Body of a breaker handle, screwed to a cabinet flange and hosed down (IP66); 10,000 a year. Sizes in mm: x from its OFF end, depth from the flange, everything about one middle plane.
- Flange: slot 97 x 10; M6 screws at x 11.5 and 130.5; gasket cord 2.5.
- Lever axis: x 83.5, depth 28.5. Two 21.94 journals with 1.5 O-rings; between them a crank and cam, 8.4 thick, sweeping 27. A link, 3 thick, runs from the crank out through the flange's slot.
- Arms: 21 apart at the axis, 10 apart from 50 out; edges 14 off their centre line at the axis, 11.25 at 84.5 out. They stop 8.3° off the flange at OFF, 21.5° at ON.
- Padlocks: three 9.5 shackles, filling 52.5 to 81 from the axis, lever 12° off the flange, 50 N m.
- Slide: 3 thick, 55 deep, moves 10, pushes outward with 2.6 kN. Its spring, 9.4 across, lies along x at depth 11.7 and stands on the body at x 17.8. Cover plate 65 x 14 x 1.5 from x 17.7.
- Defeater: shaft 5.9, head 8, at x 56, depth 11.7. Inside, its finger, 9 long, stops against the body at x 64.
- Label 43 x 14.5.

One body has to guide, seal and stop everything, so I cast it in zinc and chrome it. Zinc allows 0.6° draft in the slide's track. Over 55 mm the track narrows from 4.8 to 3.6 mm, which still passes a 3 mm slide. The track's floor takes the slide's outward push.

At ON the foot's shoulder slopes to match the arms' edges; at OFF they land on a rounded corner. An 8 mm fin between the arms carries the padlock slot, with 5 mm of metal over the outermost shackle.

The hub bores are cut to 22 mm after casting. Each has a closed 24.5 mm groove, which leaves 1.28 mm for the 1.5 mm O-ring, a squeeze of 15%. The gasket's groove is 2 mm deep, so the flange squeezes the cord by 20%. The M6 holes are blind and lie inside the gasket.

The ends are cored out round the screw bosses to save metal. Four small lugs are staked over the cover plate.

The model, in CadQuery:

```python
"""Base."""

from math import atan, cos, radians, sin, tan
import cadquery as cq

BASE_L, BASE_W = 142, 26
DRAFT, HUB_DRAFT, TRACK_DRAFT = 1, 0.8, 0.6
PIVOT_X, PIVOT_Y = 83.5, -28.5
FOOT_OFF_H, FOOT_ON_H = 27.5, 28.5
REST_X, STEP_X, STEP_H = 11, 25.5, 24.5
SADDLE_R, OFF_SLOPE, ON_SLOPE = 15.2, 8.5, 26.5
STOP_X = 25  # from here on the arms' edges lie flat on the foot at ON
HUMP_X0, HUMP_X1, HUMP_H, HUMP_W, HUMP_R0, HUMP_R1 = 48, 119, 61, 20, 14, 12
FIN_T, FIN_H, FIN_R, FIN_INSET, EAR_X, EAR_H = 8, 60.5, 6, 0.7, 39, 54
LOCK_FIN_H = 55  # between the arms it leaves 5 mm of metal over the outermost padlock
FOOT_EDGE, HUMP_EDGE, FIN_EDGE, ROOT_R = 0.8, 1.8, 1.2, 0.4
BOSS_D, BOSS_H, BORE_D = 29.5, 0.3, 22  # bore of the hub
SEAL_Z = 8.4
GLAND_D = 24.5
GLAND_W = 1.8
LABEL_L = 43
LABEL_W = 14.5
LABEL_R = 1
LABEL_SINK = 0.3
MOUNT_PITCH, MOUNT_D, MOUNT_DEPTH = 119, 6, 14
MOUNT_DRILL, MOUNT_DRILL_DEPTH, MOUNT_BOSS = 5, 25, 9
MOUNT_X = [(BASE_L + way * MOUNT_PITCH) / 2 for way in (-1, 1)]
GASKET_INSET, GASKET_R, GASKET_CORD, GASKET_GRIP = 3.5, 6.2, 2.5, 0.3  # it grips the groove's inner wall
GROOVE_W, GROOVE_DEPTH = 3.1, 2  # the cabinet's flange squeezes the gasket by a fifth
CAVITY_W, LINK_ROOM_W, WALL, RIM, END_X, POCKET_R = 12.4, 14, 3.5, 5.5, 23, 1.2
PAD_X0, PAD_X1, PAD_Y, HUB_ROOM_W = 64.1, 97, -12, 10.2  # between these the walls are thicker, as the hub's bearings
ROOM_X, TRACK_W, SPRING_ROOM = 51.5, 4.8, 17  # the slide stands in the track
PLATE_L = 65
PLATE_W = 14
PLATE_T = 1.5
PLATE_SEAT = 2
LUG_X, LUG_L, LUG_W = (35, 68), 3.5, 1
LEVER_OFF = 192
ON = 146.5
SHEET = 2.5
ARM_R = 14
LEVER_W = 22.5
FLANGE_X0 = 87.5
RELIEF_W = 3
LOCK_X0, LOCK_X1, LOCK_W = 57.5, 76, 10.5  # padlock slot, between centres, for three shackles of 9.5
ARM_Z = BASE_W / 2 - SHEET
THROW = 9.5
RAIL_W = 4.5
SPRING_X = 17.5
WINDOW_W = 10
BACK_X = 37
BACK_Y = -42
HEEL_X = 48
TOE_X = 56
SOLE_Y = -55
PLAY = 0.2
RAIL_Y0 = -PLATE_SEAT - PLAY
SPRING_Y = RAIL_Y0 - RAIL_W - WINDOW_W / 2
RAIL_Y1 = SPRING_Y - WINDOW_W / 2 - RAIL_W
DEFEAT_X = 56
DEFEAT_Y = -11.7
DEFEAT_BORE = 6
DEFEAT_HEAD_D = 8
DEFEAT_HEAD_H = 1.6


def polar(r, angle, about=(0, 0)):
    return about[0] + r * cos(radians(angle)), about[1] + r * sin(radians(angle))


def outline(corners):
    """A polygon of corners (x, y), or (x, y, radius) where they are rounded."""
    face = cq.Face.makeFromWires(cq.Wire.makePolygon([cq.Vector(*c[:2]) for c in corners], close=True))
    for x, y, r in (c for c in corners if len(c) == 3):
        corner = min(face.Vertices(), key=lambda v: (v.Center() - cq.Vector(x, y)).Length)
        face = face.fillet2D(r, [corner])
    return face.outerWire()


def mirrored(corners):
    """The corners, and their mirror image about the x axis."""
    return corners + [(x, -y, *r) for x, y, *r in reversed(corners)]


PIVOT = (PIVOT_X, PIVOT_Y)
PLATE_X0 = SPRING_X + PLAY
PLATE_X1 = PLATE_X0 + PLATE_L


def tapered(plan, height, taper):
    """A prism that stands on the wire plan and narrows upward by the angle taper."""
    top = plan.offset2D(-height * tan(radians(taper)), "intersection")[0]
    return cq.Workplane(obj=cq.Solid.makeLoft([plan, top.moved(cq.Location(cq.Vector(0, 0, height)))]))


def slab(plan, height, edge):
    """One level of the casting, from the parting upward, with its draft and its rounded edge."""
    return cq.Workplane().add(plan).toPending().extrude(height, taper=DRAFT).faces(">Z").edges().fillet(edge)


def base_body():
    """The outside of the casting, with the padlock slot and the mouths of the bores."""
    off_x, off_y = polar(SADDLE_R, 90 + OFF_SLOPE, PIVOT)
    taper = atan((ARM_R - LEVER_W / 2) / RELIEF_X0)
    on_x, on_y = polar(ARM_R - STOP_X * tan(taper) - ARM_Z * tan(radians(DRAFT)), LEVER_OFF + ON + 90, polar(STOP_X, LEVER_OFF + ON, PIVOT))
    apex = polar(SADDLE_R / cos(radians(OFF_SLOPE + ON_SLOPE) / 2), 90 + (OFF_SLOPE - ON_SLOPE) / 2, PIVOT)
    foot = [(0, 5), (0, -FOOT_OFF_H, 1.2), (REST_X, -FOOT_OFF_H, 5), (STEP_X, -STEP_H, 1.2),
            (STEP_X, off_y - (off_x - STEP_X) * tan(radians(OFF_SLOPE)), 0.4), (*apex, SADDLE_R),
            (on_x, on_y, 20), (on_x + (on_y + FOOT_ON_H) / tan(taper - radians(LEVER_OFF + ON)), -FOOT_ON_H, 2),
            (BASE_L, -FOOT_ON_H, 1.2), (BASE_L, 5)]
    hump = [(HUMP_X0, -5), (HUMP_X0, -HUMP_H, HUMP_R0), (HUMP_X1, -HUMP_H, HUMP_R1), (HUMP_X1, -5)]
    fins = [(FIN_INSET, -5), (FIN_INSET, -LOCK_FIN_H, FIN_R), (EAR_X, -EAR_H, 0.5), (EAR_X, -FIN_H, 5),
            (BASE_L - FIN_INSET, -FIN_H, FIN_R), (BASE_L - FIN_INSET, -5)]
    body = (
        slab(outline(foot), BASE_W / 2, FOOT_EDGE)
        .union(slab(outline(hump), HUMP_W / 2, HUMP_EDGE))
        .union(slab(outline(fins), FIN_T / 2, FIN_EDGE))
    )
    shelves = body.faces("|Z").filter(lambda f: abs(f.Center().z - FIN_T / 2) < 0.1)
    walls = body.faces().filter(lambda f: f.Center().z > FIN_T / 2 + 0.1).edges().vals()
    roots = [edge for edge in shelves.edges().vals() if any(edge.isSame(other) for other in walls)]
    body = body.newObject(roots).fillet(ROOT_R)
    body = body.union(cq.Workplane(origin=(*PIVOT, 0)).circle(BOSS_D / 2).extrude(HUMP_W / 2 + BOSS_H))
    slot = (
        cq.Workplane(origin=(*polar((LOCK_X0 + LOCK_X1) / 2, LEVER_OFF, PIVOT), 0))
        .slot2D(LOCK_X1 - LOCK_X0 + LOCK_W, LOCK_W, LEVER_OFF)
        .val()
    )
    body = (
        body.cut(tapered(slot, FIN_T, -2 * DRAFT))
        .cut(cq.Workplane().box(3 * BASE_L, 10, 3 * BASE_W, centered=(True, False, True)))
        .mirror("XY", union=True)
    )
    # seat of the defeater's head
    seat_z = DEFEAT_HEAD_H - BASE_W / 2
    head = cq.Solid.makeCone(DEFEAT_HEAD_D / 2 + 0.15, DEFEAT_HEAD_D / 2 + 0.1, DEFEAT_HEAD_H,
                             cq.Vector(DEFEAT_X, DEFEAT_Y, seat_z - DEFEAT_HEAD_H))
    mouth = cq.Solid.makeCone(DEFEAT_BORE / 2 + 0.3, DEFEAT_BORE / 2 - 0.4, 1.2, cq.Vector(DEFEAT_X, DEFEAT_Y, seat_z))
    return body.cut(cq.Workplane(obj=head)).cut(cq.Workplane(obj=mouth))


def gasket_track(offset=0):
    x, y = BASE_L / 2 - GASKET_INSET + offset, BASE_W / 2 - GASKET_INSET + offset
    return outline(mirrored([(-x, y, GASKET_R + offset), (x, y, GASKET_R + offset)]))


def base_core():
    """The room inside the base, and the gasket's groove."""
    pockets = [(SPRING_X, PLATE_X1 + PLAY, PLATE_W + PLAY, PLATE_SEAT, POCKET_R, DRAFT),  # seat of the inner plate
               (END_X - 2, PAD_X0, CAVITY_W, SPRING_ROOM, 0.5, DRAFT),  # spring, and defeater, whose finger rests on the pad
               (SPRING_X, BACK_X + 1, TRACK_W, PLAY - RAIL_Y1, 0.5, TRACK_DRAFT),  # track of the rails
               (BACK_X - 1.5, ROOM_X + 3, TRACK_W, PLAY - SOLE_Y, 0.5, TRACK_DRAFT),  # track of the sole
               (ROOM_X, PAD_X0, CAVITY_W, HUMP_H, POCKET_R, DRAFT),  # lobe of the cam
               (PAD_X0 - 4, PAD_X1 + 4, HUB_ROOM_W, HUMP_H, POCKET_R, HUB_DRAFT),  # cam and crank
               (LUG_X[1] + LUG_L, PLATE_X1 + PLAY, LINK_ROOM_W, -PAD_Y, POCKET_R, DRAFT),  # cores out the foot under the pads
               (PLATE_X1 + PLAY + WALL, PAD_X1 + 4, LINK_ROOM_W, -PAD_Y, POCKET_R, DRAFT),  # likewise, beyond the ribs that the inner plate butts on
               (PAD_X1, BASE_L - END_X + 2, LINK_ROOM_W, HUMP_H, POCKET_R, DRAFT)]  # link
    # The ends are cored out round the screw bosses
    rim, boss = BASE_W / 2 - RIM, MOUNT_BOSS / 2
    end = mirrored([(END_X, rim, POCKET_R), (RIM, rim, 4), (RIM, 2.5, 0.7), (RIM + 2.4, 2.5, 0.7), (MOUNT_X[0] - 2, boss, 1.5), (SPRING_X, boss, 0.7)])
    inside = [(0, 1), (0, WALL - FOOT_OFF_H), (REST_X, WALL - FOOT_OFF_H), (END_X + 1, RAIL_Y1 - 1), (BACK_X - 2, RAIL_Y1 - 1), (BACK_X - 2, BACK_Y),
              (HEEL_X - 2, SOLE_Y - PLAY), (TOE_X + THROW + 1, SOLE_Y - PLAY), (TOE_X + THROW + 4, WALL - HUMP_H),
              (HUMP_X1 - WALL - 0.6, WALL - HUMP_H, HUMP_R1 - WALL), (HUMP_X1 - WALL, WALL - FOOT_ON_H, 1), (BASE_L, WALL - FOOT_ON_H), (BASE_L, 1)]
    # The core is built upward from its mouth, then turned to point down into the base
    core = tapered(outline(end), FOOT_ON_H, DRAFT).mirror("YZ", (BASE_L / 2, 0, 0), union=True)
    for x0, x1, width, depth, corner, taper in pockets:
        plan = outline(mirrored([(x0, width / 2, corner), (x1, width / 2, corner)]))
        core = core.union(tapered(plan, depth, taper))
    groove = (
        cq.Workplane()
        .add(gasket_track(GASKET_GRIP - GASKET_CORD / 2 + GROOVE_W))
        .add(gasket_track(GASKET_GRIP - GASKET_CORD / 2))
        .toPending()
        .extrude(GROOVE_DEPTH)
        .translate((BASE_L / 2, 0, 0))
    )
    return (
        core.rotate((0, 0, 0), (1, 0, 0), 90)
        .intersect(cq.Workplane().add(outline(inside)).toPending().extrude(BASE_W, both=True))
        .union(groove.rotate((0, 0, 0), (1, 0, 0), 90))
    )


def label_recess():
    return (
        cq.Workplane("XZ", origin=(PIVOT_X, LABEL_SINK - HUMP_H, 0))
        .rect(LABEL_L + 1, LABEL_W + 1)
        .extrude(HUMP_H / 2)
        .edges("|Y")
        .fillet(LABEL_R + 0.5)
    )


RELIEF_X0 = FLANGE_X0 - RELIEF_W
staked = True

base = base_body().cut(base_core()).cut(label_recess())
base = base.cut(cq.Workplane(origin=(*PIVOT, 0)).circle(BORE_D / 2).extrude(BASE_W, both=True))
for z in (SEAL_Z, -SEAL_Z):
    base = base.cut(cq.Workplane(origin=(*PIVOT, z - GLAND_W / 2)).circle(GLAND_D / 2).extrude(GLAND_W))
base = base.cut(cq.Workplane(origin=(DEFEAT_X, DEFEAT_Y, 0)).circle(DEFEAT_BORE / 2).extrude(-BASE_W / 2))
for diameter, depth in ((MOUNT_D, MOUNT_DEPTH), (MOUNT_DRILL, MOUNT_DRILL_DEPTH)):
    base = base.cut(cq.Workplane("XZ").pushPoints([(x, 0) for x in MOUNT_X]).circle(diameter / 2).extrude(depth))
if staked:  # four lugs, staked over the inner plate
    for x in LUG_X:
        for way in (-1, 1):
            lug = cq.Workplane(origin=(x, (PLATE_T - PLATE_SEAT) / 2, way * (PLATE_W + PLAY - LUG_W + 0.2) / 2))
            base = base.union(lug.box(LUG_L, PLATE_SEAT - PLATE_T, LUG_W + 0.2))

result = base
```
